A pallet truck stands on two hollow legs. This part closes the underside of one leg.

1. The leg's two side bars are 20 mm thick, 43 mm deep and 102 mm apart. A 12 mm plate already closes the top.
2. At its root the part meets, edge to edge, a 12 mm chassis plate whose underside is flush with the bars. Take that edge as the datum.
3. The load wheels begin 716 mm from the datum and must run free.
4. The wheels push up with 6.7 kN, 801 mm from the datum, so the underside is in tension.
5. The joint at the datum can only be reached from below, and must carry the full force.
6. Hands touch the leg in service.
7. 600 a year.

The moment at the root is 6.7 kN × 0.801 m = 5.4 kN m. The two bars alone would see about 440 MPa. With plates top and bottom the section modulus rises to 41,000 mm³ and the stress falls to 131 MPa, which suits S355.

I make the floor 12 mm thick, like the chassis plate, so the two lie flush above and below. It is 102 mm wide to fill the gap, and 696 mm long, which ends it 20 mm short of the wheels.

The root joint is in tension at the largest moment, so it needs a weld through the full thickness. A 9 mm × 45° bevel along the lower edge opens it to the welder from below and leaves a land of just under 3 mm. The plate is laser-cut and the bevel ground. The other outline edges are broken by 0.3 mm for hands.

The model, in build123d:

```python
"""Leg floor."""

import math
from build123d import *

SIDES = (-1, 1)
EDGE_BREAK, SMALL_HOLE = 0.3, 22  # on the cut edges that a hand meets, and on holes over this size
BULKHEAD_X = -66
LEG_W = 142
LEG_BAR_T = 20
LEG_GAP = LEG_W - 2 * LEG_BAR_T
WEB_T = 12
WEB_END = 630
LEG_BEVEL = 9  # 45 degree weld bevel, open below, where the leg's bars and floor butt on the foot plate


def is_cut_out(wire):
    return wire.length > math.pi * SMALL_HOLE


def break_edges(piece, size, only=None):
    """Chamfers on a sheet's outline and cut-outs, on both its sides; size 0 leaves the piece as it is cut."""
    if not size:
        return
    rest, edges = list(piece.faces().sort_by(SortBy.AREA)), []
    for _ in SIDES:
        skin = [rest.pop()]
        for face in skin:
            small = [e for wire in face.inner_wires() if not is_cut_out(wire) for e in wire.edges()]
            for edge in face.edges():
                other = next((f for f in rest if edge in f.edges()), None)
                if other and other.normal_at(edge @ 0.5).get_angle(face.normal_at(edge @ 0.5)) < 1:
                    rest.remove(other)
                    skin.append(other)
                elif other and edge not in small:
                    edges.append(edge)
    chamfer(list(filter(only, edges)), size)


edge_break = EDGE_BREAK
bevel = LEG_BEVEL

with BuildPart() as floor:
    Box(WEB_END - BULKHEAD_X, LEG_GAP, WEB_T, align=(Align.MIN, Align.CENTER, Align.MIN))
    if bevel:
        chamfer(floor.edges().group_by(Axis.X)[0].sort_by(Axis.Z)[0], bevel)
    break_edges(floor, edge_break)

result = floor.part
```
